A drone's camera looks out of a tilting ball, made in two halves; this is the upper one, 20 a year. Datum: ball centre, x along the view, y left, z up, halves meeting at z = 0. The ball turns about y in a round opening of 30.5 mm radius. The view swings from 10° above level to 80° below; in front the opening's edge lies over 50° above level, and below the ball is bare. A camera board 14 x 14 mm sits at x 17.5 to 22, with a lens barrel 10 mm across in front. Inside is a fixed servo of 22.8 x 12.2 x 22.7 mm, in a frame that reaches 24.5 mm from the y axis at the rear. Its horn drives the ball: a 7.2 mm hub on the y axis from y 13.8 to 17.5, with an arm 4 mm wide reaching 14 mm back from y 16. Opposite, a fixed 4 mm pin supports it from y −17.3 to −22.4. The servo's stem, 5 mm thick and 10 wide, leaves at the rear with the leads and swings 45° up and down. The lower half brings 2 mm pegs, 3 high, at (9,±22) and 2.2 mm tapping screws at (−10,±22), reaching z 6.5. Torque is 0.15 N m at most; expect rain.

The opening allows 30.5 mm, so I make the ball 29 mm in radius and keep 1.5 mm clear all round, but for the lens ring. Its rim lies 30.4 mm from the centre, which would leave only 0.1 mm; but at the highest view it reaches 25° above level, well short of the opening's edge. The inside is too awkward to mill, so it is sintered in PA12, with a 1.6 mm wall round the servo.

Left and right I leave the ball solid. In the left side half of the horn's outline is sunk, hub and arm, with 0.4 mm of play on the hub; the lower half closes round the rest. So the horn turns the ball by shape, without a screw. The right side has a half bore of 4.4 mm for the pin.

At the rear a slot 11 mm wide runs up to 61° from the axis. The stem at 45° takes about 10° more for its own width, which leaves some room. The front stays solid round the lens, with a 16 mm ring outside. Pilot holes of 1.7 mm take the tapping screws, and 2.4 mm holes the pegs.

The printed ball alone doesn't keep rain out: the barrel has 0.2 mm all round in its 10.4 mm bore, and the slot must stay open for the stem. So once the halves are screwed together, I close the gap round the barrel with a bead of silicone in the recess round its tip, 12.5 mm across and 1 mm deep. Whoever opens the ball cuts that bead and lays a new one. Water still gets in by the slot, so the parts inside are protected before they go in. The camera board gets a coat of conformal lacquer, with its lens masked. The joints of the servo's case and the roots of both leads get a smear of silicone, wiped flush on the case so that the servo still enters its frame. Its shaft must turn, and gets a ring of silicone grease under the horn instead. The silicone is a neutral-curing one, because the acid from the common kind corrodes copper.

The model, in build123d:

```python
"""Ball top."""

import math
from build123d import *

STOUT_WALL = 1.6
PLAY = 0.4  # of a printed hole or pocket over what it takes
BALL_R = 29
LENS_D = 16
STEM_T = 5
IDLER_D = 4
YOKE_T = 3.4
BALL_SCREWS, BALL_PEGS, BALL_SCREW_Z = [(-10, -22), (-10, 22)], [(9, -22), (9, 22)], -3
TAPPING_L = 9.5
TAPPING_PILOT = 1.7
SERVO_DOWN = 15.9
HORN_Z, HORN_D, HORN_REACH = (11.3, 13.5, 15), 7.2, 14


def polar(radius, degrees):
    return radius * math.cos(math.radians(degrees)), radius * math.sin(math.radians(degrees))


def rounded(points):
    """A face through corners (x, y, radius)."""
    ends = []
    for before, here, after in zip(points[-1:] + points, points, points[1:] + points[:1]):
        p = Vector(here[:2])
        a, b = (Vector(before[:2]) - p).normalized(), (Vector(after[:2]) - p).normalized()
        half, r = math.radians(a.get_angle(b)) / 2, here[2]
        ends.append((p + a * (r / math.tan(half)), p + (a + b).normalized() * (r / math.sin(half) - r), p + b * (r / math.tan(half))))
    edges = [Edge.make_three_point_arc(*arc) for arc in ends if (arc[0] - arc[2]).length > 1e-6]
    edges += [Edge.make_line(a[2], b[0]) for a, b in zip(ends, ends[1:] + ends[:1])]
    face = Face(Wire(edges))
    return face if face.normal_at().Z > 0 else -face


def rod(d, start, end):
    way = Vector(end) - Vector(start)
    return Solid.make_cylinder(d / 2, way.length, Plane(start, x_dir=way.cross(Vector(1, 2, 3)), z_dir=way))


def pillars(d, places, z0, z1):
    return [rod(d, (x, y, z0), (x, y, z1)) for x, y in places]


def brick(x0, x1, y0, y1, z0, z1):
    return Solid.make_box(x1 - x0, y1 - y0, z1 - z0, Plane((x0, y0, z0)))


def prism(face, z0, z1):
    return Solid.extrude(face.moved(Pos(0, 0, z0)), (0, 0, z1 - z0))


def across(face, y0, y1):
    """A side outline (x, z), drawn out from y0 to y1."""
    return prism(face, -y1, -y0).moved(Plane.XZ.location)


IDLER_Y = STEM_T / 2 - SERVO_DOWN - 0.5  # inner face of the fixed arm that carries the pin
way = 1

y0, y1, y2 = (STEM_T / 2 + z for z in HORN_Z)
with BuildPart() as half:
    Sphere(BALL_R, rotation=(90, 0, 0))
    add(Solid.make_sphere(BALL_R - STOUT_WALL, Plane.ZX) & brick(-30, 22, IDLER_Y - YOKE_T - 0.5, y0 + 0.5, -30, 30), mode=Mode.SUBTRACT)
    add(rod(LENS_D, (24, 0, 0), (BALL_R + 0.3, 0, 0)))  # lens ring
    add([rod(10 + PLAY, (20, 0, 0), (31, 0, 0)), rod(12.5, (BALL_R - 0.7, 0, 0), (31, 0, 0))], mode=Mode.SUBTRACT)  # the barrel's bore, and the recess for its bead of silicone
    add([rod(HORN_D + PLAY, (0, 0, 0), (0, y2 + 0.2, 0)), brick(-HORN_REACH - PLAY, 0, y1 - 0.2, y2 + 0.2, -2.15, 2.15), rod(IDLER_D + PLAY, (0, 0, 0), (0, IDLER_Y - 9.5, 0))], mode=Mode.SUBTRACT)
    add(across(rounded([(0, 0, 0), (*polar(80, 119), 0), (*polar(80, 241), 0)]), -5.5, 5.5), mode=Mode.SUBTRACT)  # slot for the stem and the leads
    split(bisect_by=Plane.XY, keep=Keep.TOP if way > 0 else Keep.BOTTOM)
    with BuildSketch(Plane.XY):
        Circle(BALL_R + 1)
        Circle(BALL_R - 0.5, mode=Mode.SUBTRACT)
        with Locations((BALL_R, 0)):
            Rectangle(8, LENS_D + 1, mode=Mode.SUBTRACT)
    extrude(amount=0.3 * way, mode=Mode.SUBTRACT)  # the seam
    if way > 0:
        add(pillars(2 + PLAY, BALL_PEGS, -1, 3.5) + pillars(TAPPING_PILOT, BALL_SCREWS, -1, BALL_SCREW_Z + TAPPING_L + 1), mode=Mode.SUBTRACT)
    else:
        add(pillars(2.6, BALL_SCREWS, -BALL_R, 1) + pillars(5, BALL_SCREWS, -BALL_R, BALL_SCREW_Z), mode=Mode.SUBTRACT)
        add(pillars(2, BALL_PEGS, -1, 3))

result = half.part
```
